A drone's spray tank is lifted out and set on the ground for filling. Its sump is narrow, with a drain in the middle, so it needs a stand that stays on it, in flight too. Datum: the drain's axis and the sump's flat underside; mm.

- Drain stub: 39.8 across; a bead of 41.8 begins 3.2 below the sump, then a cone narrows to 36.
- Drain cap: 48 across, reaching 30 below the sump.
- Two round keys on the sump, 25 across and 2 high, at x ±42.
- The full tank weighs 6.7 kg; its centre lies 200 above the sump and 20 ahead of the drain.
- It must not tip on ground that slopes 5°.
- The stand stays on while the drain is opened; no tools to fit it.
- Mud, water, farm chemicals. Yearly need: 2,000.

Polypropylene stands the chemicals and survives being flexed, so the stand can snap on. It is moulded in one piece.

A 3 mm plate lies under the sump. Its hole has two long sides that spring over the bead, while its ends clear it. Behind each side a slot leaves a bridge 2.5 mm thick and 38 mm long. It bends by 0.8 mm: 12 × 2.5 × 0.8 / 38² = 1.7% strain.

Two hollow legs go down 47 mm, which keeps the drain cap 17 mm off the ground. They spread to about 112 × 82 mm at the foot. The tank's centre is then 36 mm inside the front edge and 249 mm up, so it tips at 8°.

Each leg has three pockets, open on top, for even walls. The middle one takes the sump's key, so the stand cannot turn. A 5 mm drain in each pocket lets water out.

The part in build123d (millimetres):

```python
"""Tank stand. Two hollow legs, on which the tank stands when it is out; its origin is under the sump."""

import math
from build123d import *

SUMP_Z = 161
STUB_ROOT = 39.8
STUB_PLAY = 0.2
STUB_BARB = 0.8
STAND_T, STAND_Z, STAND_LEG = 3, 114, (42, 28, 84)  # a leg's place along x, its length and width
STAND_BRIDGE, STAND_SLOT = 2.5, (38, 2)  # the two springy sides of its hole, and the slots behind them


def tan(degrees):
    return math.tan(math.radians(degrees))


def spun(profile, on=Plane.XY, mode=Mode.ADD):
    """Revolves corners (radius, height) about the normal of a plane."""
    with BuildSketch(Plane(on.origin, on.x_dir, -on.y_dir)) as section:
        Polygon(*profile, align=None)
    return revolve(section.sketch, Axis(on.origin, on.z_dir), mode=mode)


def peg(at, d, z0, z1, draft=0, on=Plane.XY, mode=Mode.ADD):
    """A round boss or hole of diameter d at z0, which narrows toward z1 by its draft."""
    end = d / 2 - abs(z1 - z0) * tan(draft)
    return spun([(0, z0), (d / 2, z0), (end, z1), (0, z1)], Plane(on.from_local_coords((*at, 0)), on.x_dir, on.z_dir), mode)


def block(at, length, width, z0, z1, radius=0, draft=0, turn=0, on=Plane.XY, mode=Mode.ADD):
    """A pad or pocket of that size at z0, which narrows toward z1 by its draft."""
    ends = []
    for z, less in ((z0, 0), (z1, abs(z1 - z0) * tan(draft))):
        with BuildSketch(on.offset(z)) as end, Locations(at):
            if radius:
                RectangleRounded(length - 2 * less, width - 2 * less, max(radius - less, 0.2), rotation=turn)
            else:
                Rectangle(length - 2 * less, width - 2 * less, rotation=turn)
        ends.append(end.sketch)
    if draft:
        return loft(ends, ruled=True, mode=mode)
    return extrude(ends[0], abs(z1 - z0), dir=on.z_dir * math.copysign(1, z1 - z0), mode=mode)


def stand_hole():
    """Its long sides spring over the stub's bead, and its ends clear it."""
    wide = STUB_ROOT + 2 * STUB_PLAY
    with BuildPart() as hole:
        block((0, 0), wide + 2 * STUB_BARB + 1, wide, -STAND_T, 0, 3)
        for sy in (-1, 1):
            block((0, sy * (wide / 2 + STAND_BRIDGE + STAND_SLOT[1] / 2)), *STAND_SLOT, -STAND_T, 0, 0.9)
    return hole.part


x, length, width = STAND_LEG
with BuildPart() as stand:
    block((0, 0), 2 * x, 56, -STAND_T, 0)
    for sx in (-1, 1):
        block((sx * x, 0), length + 2, width, 0, STAND_Z - SUMP_Z, 4, 1.5)
        for y in (1.5 - length, 0, length - 1.5):
            block((sx * x, y), length - 3, length - 3, 0, STAND_Z - SUMP_Z + 2.5, 2, 1, mode=Mode.SUBTRACT)
            peg((sx * x, y), 5, STAND_Z - SUMP_Z, STAND_Z - SUMP_Z + 2.5, mode=Mode.SUBTRACT)  # drains
    add(stand_hole(), mode=Mode.SUBTRACT)

result = stand.part
```
